On this drone a spray boom is carried by a cross tube on the undercarriage. Please design one half of the block that joins them. A matching half closes on it from the other side and will follow your design.

The cross tube is aluminium, 18 mm outside. The boom is carbon, 16 mm outside, parallel to it and 30 mm above, axis to axis. The halves part on the plane through both axes. Along the tubes, counted from the aircraft's centre, the boom's inner end is at 139 mm and a fitting on the cross tube begins at 189.4 mm.

The boom reaches out to 866 mm with two nozzles on it. A hard landing bends it at the block with about 10 N m. The boom must come off with hand keys. It gets sprayed and rinsed. Make 400 a year.

I use nearly all the length there is. The block is 50 mm long, from the boom's end at 139 to 189 mm, which leaves 0.4 mm to the fitting. Over that length 10 N m becomes a couple of roughly 300 N, spread along the carbon tube.

It is milled from 6061-T6 and anodised, with two half-round grooves of 18 and 16 mm. The face stands 0.5 mm back from the parting plane, so the two halves keep a 1 mm gap and the screws bear on the tubes.

Two M4 threads, 26 mm apart, lie between the tubes at 15.5 mm above the cross tube's axis. That is midway between the two tube surfaces, so one pair of screws grips both tubes.

The half is 12 mm deep from the axes, which leaves 3 mm behind the cross tube and 4 behind the boom. Its outer corners are bevelled by 5 mm.

The model, in CadQuery:

```python
"""Boom block, lying on its back under the parting plane, z = 0.
x runs along the tubes from the block's middle, 164 mm from the aircraft's centre; y points up from the cross tube's axis."""

import cadquery as cq

SIDES = (-1, 1)
M4 = 4
SPLIT = 1  # the gap that a clamp's screws draw on
LEG_D = 18
BOOM_D = 16
BOOM_RISE = 30
BLOCK_L, BLOCK_T, BLOCK_BELOW, BLOCK_ABOVE, BLOCK_BEVEL, BLOCK_SCREWS = 50, 12, 12, 11, 5, 26
BLOCK_SCREW_Z = (BOOM_RISE + LEG_D / 2 - BOOM_D / 2) / 2
BLOCK_GROOVES = [("cross tube's seat", 0, LEG_D), ("boom's seat", BOOM_RISE, BOOM_D)]
BLOCK_HOLES = [(s * BLOCK_SCREWS / 2, BLOCK_SCREW_Z) for s in SIDES]
hole = M4

block = (
    cq.Workplane("XY", origin=(0, -BLOCK_BELOW, -BLOCK_T))
    .box(BLOCK_L, BLOCK_BELOW + BOOM_RISE + BLOCK_ABOVE, BLOCK_T - SPLIT / 2, centered=(True, False, False))
    .faces("<Z")
    .edges("|X")
    .chamfer(BLOCK_BEVEL)
)
for _, y, d in BLOCK_GROOVES:
    block = block.cut(cq.Workplane("YZ", origin=(0, y, 0)).circle(d / 2).extrude(BLOCK_L / 2, both=True))
block = block.cut(cq.Workplane("XY").pushPoints(BLOCK_HOLES).circle(hole / 2).extrude(-BLOCK_T, both=True))

result = block
```
